A quadcopter lands on four of these, one under each motor. Datum: the motor's axis at the arm's underside.

- The ground is 9 mm below. The aircraft's lowest face, under its middle, is 7 mm below.
- Four M3 motor screws come up from below on a 19 mm circle, at 45° to the arm. Their heads are 5.7 mm across, and they must stay tight.
- A screw on the motor's axis must be reachable from below with a 2 mm hex key, with the part in place.
- Parked without cargo, the aircraft weighs up to 3.1 kg, or 7.6 N on each. Landings are harder and may come on one corner first.
- Ground may be stone, tarmac or short grass; dry weather.
- Needed: 80,000 a year.

Landing shock asks for a soft, tough material, while the motor screws must not clamp on anything soft. I mould the foot in TPU and leave 4.5 mm holes in its flange for steel bushes. The bushes carry the screws' clamp; the heads overlap the flange and hold it.

The flange is 1.5 mm thick, with a lobe round each screw. Below it a hollow cone tapers to a 5 mm tip at ground level. Its wall is 1.6 mm thick on the inward side and grows to about 2.2 mm near the tip on the other. Hollow, it can give on landing, and it moulds without a thick lump. Once all four have given 2 mm, the aircraft's middle touches the ground too.

The cone leans so that its tip stands 4 mm inward of the motor's axis. A hex key on the axis then passes beside the tip and enters by a 2.8 mm hole through the cone's side. The tip's edge is rounded to 0.8 mm. How it bears one-corner landings is to be tested.

The model, in build123d:

```python
"""Foot. Its top lies on z = 0, under the motor pad. Steel bushes take the motor screws' clamp, and a key reaches the shaft screw through the cone's side"""

from build123d import *

ADAPTER_T = 4
BOTTOM_T = 3
Z_CARGO = 2
Z_BOTTOM = Z_CARGO + ADAPTER_T
Z_FLOOR = Z_BOTTOM + BOTTOM_T
MOTOR_PCD = 19
FOOT_T, FOOT_HUB_R, FOOT_BUSH_D, KEY_HOLE = 1.5, 7, 4.5, 2.8
FOOT_ROOT, FOOT_TIP, FOOT_WALL = (1, 5.6), (4, 2.5), 1.6  # distance inward from the motor's axis, and radius
DOWN = (Align.CENTER, Align.CENTER, Align.MAX)


def lobed(lobe_r, hub_r, notch_r):
    """Four lobes round the motor screws, blended to a hub."""
    with BuildSketch() as lobes:
        with PolarLocations(MOTOR_PCD / 2, 4, 45):
            Circle(lobe_r)
        Circle(hub_r)
        offset(amount=notch_r)
        offset(amount=-notch_r)
    return lobes.sketch


def foot_cone(wall=0):
    """The leaning cone of a foot, or with a wall its hollow."""
    ends = ((FOOT_ROOT, 0), (FOOT_TIP, wall - Z_FLOOR))
    return Solid.make_loft([Wire.make_circle(r - wall, Plane((s, 0, z))) for (s, r), z in ends], ruled=True)


flange = lobed(3.3, FOOT_HUB_R, 3)
with BuildPart() as foot:
    add(foot_cone())
    fillet(foot.edges().sort_by(Axis.Z)[0], 0.8)
    extrude(flange, FOOT_T, dir=(0, 0, -1))
    add(foot_cone(FOOT_WALL), mode=Mode.SUBTRACT)
    Cylinder(KEY_HOLE / 2, Z_FLOOR, align=DOWN, mode=Mode.SUBTRACT)
    with PolarLocations(MOTOR_PCD / 2, 4, 45):
        Cylinder(FOOT_BUSH_D / 2, FOOT_T, align=DOWN, mode=Mode.SUBTRACT)

result = foot.part
```
